In a drone's rotor motor, this piece joins the magnet ring, the shaft and the propeller. Heights are from the underside of the motor's base. The steel magnet ring is 42 mm outside and 39.6 mm inside, and its top edge is at 29 mm. The upper bearing's inner race, 6 mm across, ends at 24 mm; the windings reach 25.7 mm. The 3.99 mm shaft ends at 44 mm and has a flat from 31 to 36 mm. The propeller is 6 mm thick at its 22 mm hub, is centred on the shaft and has two M3 holes 12 mm apart; a 2 mm washer lies on it. Peak torque is 0.58 N m at 6,600 rpm, with 26 N of thrust. The windings need cooling air. Sixty are made a year, for outdoor use.

Running true at 6,600 rpm comes first, so the bell is turned from 6061-T6 with a reamed 4 mm bore. It is balanced with its ring and shaft before fitting.

- A 39.5 mm spigot centres the magnet ring with 0.05 mm for glue all round, and a shoulder at 29 mm sets its height.
- The underside is at 26.5 mm, 0.8 mm above the windings.
- A 5.6 mm nose reaches down to 24 mm and touches only the bearing's inner race.
- The 22 mm propeller seat stands at 36.5 mm. Two M3 threads run 10 mm through it and take torque from the bell straight to the propeller, not through the shaft.
- An M3 grub screw at 33.5 mm meets the middle of the shaft's flat.

Eight 6 mm vents at 15 mm radius let air through. They lie between the seat and the spigot's edge, so neither is cut.

The model, in FreeCAD:

```python
"""Motor bell. Balanced with its magnet ring and shaft before it goes on the base."""

import math
import FreeCAD as App
import Part
from FreeCAD import Vector

M3 = 3
LEAD_IN = 0.3
GLUE_PLAY = 0.1
MOTOR_D = 42
MOTOR_TUBE_TOP = 24
MOTOR_BEARING = (4, 11, 4)
RING_WALL = 1.2
BELL_UNDER = 26.5
BELL_Z = 29
BELL_TOP = 31
BELL_EDGE = 1.4
BELL_VENT_D, BELL_VENT_R, BELL_VENTS, BELL_NOSE_D = 6, 15, 8, 5.6
PROP_SEAT_D, PROP_SEAT_Z, PROP_SCREWS, GRUB_Z = 22, 36.5, 12, 33.5  # propeller seat: 4 mm pilot, two M3 12 mm apart


def polar(radius, angle):
    return radius * math.cos(math.radians(angle)), radius * math.sin(math.radians(angle))


def turned(profile):
    """A solid of revolution about z through (radius, z) points."""
    points = [Vector(r, 0, z) for r, z in profile]
    face = Part.Face(Part.makePolygon(points + points[:1]))
    return face.revolve(Vector(0, 0, 0), Vector(0, 0, 1), 360)


def spigot_r(diameter):
    return diameter / 2 - RING_WALL - GLUE_PLAY / 2


BELL_TOP_SIDE = [(PROP_SEAT_D / 2 - LEAD_IN, PROP_SEAT_Z), (PROP_SEAT_D / 2, PROP_SEAT_Z - LEAD_IN), (PROP_SEAT_D / 2, BELL_TOP),
                 (MOTOR_D / 2 - BELL_EDGE, BELL_TOP), (MOTOR_D / 2, BELL_TOP - BELL_EDGE), (MOTOR_D / 2, BELL_Z)]
BELL_UNDERSIDE = [(spigot_r(MOTOR_D), BELL_Z), (spigot_r(MOTOR_D), BELL_UNDER), (BELL_NOSE_D / 2, BELL_UNDER), (BELL_NOSE_D / 2, MOTOR_TUBE_TOP)]
PROP_HOLES = [(s * PROP_SCREWS / 2, 0) for s in (1, -1)]
BELL_VENT_HOLES = [polar(BELL_VENT_R, (k + 0.5) * 360 / BELL_VENTS) for k in range(BELL_VENTS)]

bore = MOTOR_BEARING[0] / 2
blank = turned(BELL_TOP_SIDE + BELL_UNDERSIDE + [(bore, MOTOR_TUBE_TOP), (bore, PROP_SEAT_Z - LEAD_IN), (bore + LEAD_IN, PROP_SEAT_Z)])

bores = [Part.makeCylinder(BELL_VENT_D / 2, BELL_TOP - BELL_UNDER, Vector(x, y, BELL_UNDER)) for x, y in BELL_VENT_HOLES]
bores += [Part.makeCylinder(M3 / 2, PROP_SEAT_Z - BELL_UNDER, Vector(x, y, BELL_UNDER)) for x, y in PROP_HOLES]
# grub screw, from the shaft bore out through the side of the seat
bores.append(Part.makeCylinder(M3 / 2, PROP_SEAT_D / 2 + 1, Vector(0, 0, GRUB_Z), Vector(0, 1, 0)))

result = blank.cut(bores)
Part.show(result)
```
